- Sets the play of a guide wheel: turning this part moves the wheel's M5 axle toward or away from its rail, by at least 0.5 mm each way.
- 1,000 a year are needed.
- It pivots in a 7.2 mm hole in an 8 mm acrylic plate.
- The wheel's bearing has an inner ring 8.5 mm across, whose face stands 8 mm from the plate.
- The axle clamps everything together with 400 N. The acrylic should see no more than 15 MPa.
- A technician adjusts it in place, with a flat spanner in the 8 mm gap.
- Indoor air with smoke; the setting must hold for months.

The part is a spacer, a pivot and a grip for the spanner in one, so it is turned from hexagon bar. Free-cutting steel suits the small collar, and nickel plating protects it from smoke.

The body is 8 mm long to fill the gap and 10 mm across flats for a common spanner. A collar 7.1 mm across and 2 mm long pivots in the plate.

The 5.1 mm bore lies 0.6 mm off centre, which moves the axle 0.6 mm each way. At the thinnest place this leaves the collar 3.55 - 0.6 - 2.55 = 0.4 mm of wall. An offset of 0.8 mm would leave 0.2 mm, too little to drill.

The end face is broken to 9.6 mm across, so it bears on the acrylic between 7.2 and 9.6 mm. That is 32 mm², or 13 MPa at 400 N. The clamped axle holds the setting by friction.

CAD program (build123d, mm):

```python
"""Long eccentric."""

import math
from build123d import *

SPACER_D = 10
SPACER_BORE = 5.1
X_SPACER = 8
COLLAR_D = 7.1
COLLAR_H = 2
ECCENTRIC_OFF = 0.6  # 0.8 would leave the collar too thin to drill
DOWN = (Align.CENTER, Align.CENTER, Align.MAX)


def bore(d, deep):
    Cylinder(d / 2, deep, align=DOWN, mode=Mode.SUBTRACT)


def outline(points):
    """A polygon from corners (x, y) or (x, y, radius)."""
    with BuildSketch(mode=Mode.PRIVATE) as sketch:
        turn = sum(a[0] * b[1] - a[1] * b[0] for a, b in zip(points, points[1:] + points[:1]))
        Polygon(*[p[:2] for p in (points if turn > 0 else points[::-1])], align=None)
        for r in sorted({p[2] for p in points if len(p) > 2}):
            fillet([v for v in sketch.vertices() if any(p[2:] == (r,) and math.dist(p[:2], (v.X, v.Y)) < 1e-6 for p in points)], r)
    return sketch.sketch


def eccentric_corners(length):
    """The turned outline, radius and height: collar, then the hexagon with its corners broken."""
    flat, corner = SPACER_D / 2, SPACER_D / 2 + 1
    return [(COLLAR_D / 2 - 0.15, -COLLAR_H), (COLLAR_D / 2, 0.15 - COLLAR_H), (COLLAR_D / 2, 0), (flat - 0.2, 0), (corner, 0.7), (corner, length - 0.7), (flat - 0.2, length)]


length = X_SPACER

with BuildPart() as part:
    with BuildSketch(Plane.XZ):
        add(outline([(0, -COLLAR_H), *eccentric_corners(length), (0, length)]))
    revolve(axis=Axis.Z)
    with BuildSketch():
        RegularPolygon(SPACER_D / 2, 6, major_radius=False)
    extrude(amount=length, both=True, mode=Mode.INTERSECT)
    with Locations((-ECCENTRIC_OFF, 0, length)):
        bore(SPACER_BORE, length + COLLAR_H)

result = part.part
```
